The front of a line-following robot has a hood that keeps stray light from the sensors under it. This part is the hood's right side and the right half of its front.

Datum: on the ground below the body's middle; x forward, y left, z up, mm.

- Floor plate above: underside at z 56, edge at y -65, as far as x 100.
- Hood plate above, from x 100.5 to 145, underside also at z 56, front corner radius 10; cemented on.
- Other half of the front: starts at y 0.5.
- Strip on the front's outer face, from y -23 to 23 and down to z 15: joins the halves by their front screws and covers the seam. Below it, the sensors' own shade, down to z 7, keeps the light out.
- M3 screws: side at (x 58, z 46), front at (y -14, z 31). A door latch pivots on an M3 screw at (x 7, z 50).
- Drive motor: outer face at y -61, reaching x 0. Tyre: front at x -21.5.
- The ground has joints up to 0.5 high; keep at least 5 clear.
- The front takes a 50 N push, shared by both halves.

One a year.

Light must not leak at the corner, so side and front are one piece of 3 mm black acrylic, laser-cut flat and bent hot over a form. The bend's outside radius is 10 mm, matching the hood plate; the inside is 7 mm.

The top edge is straight at z 56: it closes under the floor plate and takes the cement of the hood plate. The lower edge is 7 mm above the ground, and 10 mm behind x 41.

The side reaches back to x -9. That keeps 12.5 mm from the tyre and passes the motor with 1 mm between the faces. The front stops at y -0.5, leaving a 1 mm seam so that errors of the hot bend do not force the halves apart.

The three holes are 3.4 mm for M3. Half the push, 25 N, bends the front about the corner. At worst it acts at the seam, 63 mm from the middle of the side's thickness: 25 x 63 = 1575 N mm over 49 x 3² / 6 = 73.5 mm³ is 21 MPa, without counting the hood plate's help. Acrylic breaks at about 70 MPa, so the front holds with a factor of about 3.

The model, in FreeCAD:

```python
"""Right skirt."""

import math

import FreeCAD as App
import Part
from FreeCAD import Vector

WALL = 3
M3_CLEAR = 3.4
BODY_W = 130
FLOOR_Z = 56
HALF_W = BODY_W / 2
INNER_W = HALF_W - WALL
ANGLE_REACH = 10
BUTTON_X = 7
BUTTON_Z = 50
HOOD_REAR, HOOD_FRONT, HOOD_R = -9, 145, 10
HOOD_CLEAR, HOOD_STEP, HOOD_STEP_X = 7, 3, 41
HOOD_PLAY = 0.5  # round the hot-bent pieces
HOOD_SCREW_X, HOOD_SCREW_Z = 58, FLOOR_Z - ANGLE_REACH
STRIP_SCREW_Y = 14
STRIP_SCREW_Z = 31
AHEAD = Vector(1, 0, 0)


def bend(r):
    """The quarter arc of the front corner, from the side to the front."""
    x, y = HOOD_FRONT - HOOD_R, HOOD_R - HALF_W
    d = r * math.sqrt(0.5)
    return Part.Arc(
        Vector(x, y - r, HOOD_CLEAR),
        Vector(x + d, y - d, HOOD_CLEAR),
        Vector(x + r, y, HOOD_CLEAR),
    ).toShape()


SKIRT_HOLES = {-1: [(BUTTON_X, BUTTON_Z), (HOOD_SCREW_X, HOOD_SCREW_Z)], 1: [(HOOD_SCREW_X, HOOD_SCREW_Z)]}
holes = SKIRT_HOLES[-1]

outer, inner = bend(HOOD_R), bend(HOOD_R - WALL)
front = Part.makePolygon([
    Vector(HOOD_FRONT, HOOD_R - HALF_W, HOOD_CLEAR),
    Vector(HOOD_FRONT, -HOOD_PLAY, HOOD_CLEAR),
    Vector(HOOD_FRONT - WALL, -HOOD_PLAY, HOOD_CLEAR),
    Vector(HOOD_FRONT - WALL, HOOD_R - HALF_W, HOOD_CLEAR),
])
side = Part.makePolygon([
    Vector(HOOD_FRONT - HOOD_R, -INNER_W, HOOD_CLEAR),
    Vector(HOOD_REAR, -INNER_W, HOOD_CLEAR),
    Vector(HOOD_REAR, -HALF_W, HOOD_CLEAR),
    Vector(HOOD_FRONT - HOOD_R, -HALF_W, HOOD_CLEAR),
])
plan = Part.Wire([outer, *front.Edges, inner, *side.Edges])
part = Part.Face(plan).extrude(Vector(0, 0, FLOOR_Z - HOOD_CLEAR))

cuts = [Part.makeBox(HOOD_STEP_X - HOOD_REAR, WALL, HOOD_CLEAR + HOOD_STEP, Vector(HOOD_REAR, -HALF_W, 0))]
for x, z in holes:
    cuts.append(Part.makeCylinder(M3_CLEAR / 2, WALL, Vector(x, -HALF_W, z), Vector(0, 1, 0)))
cuts.append(Part.makeCylinder(M3_CLEAR / 2, WALL, Vector(HOOD_FRONT - WALL, -STRIP_SCREW_Y, STRIP_SCREW_Z), AHEAD))

result = part.cut(cuts)
Part.show(result)
```
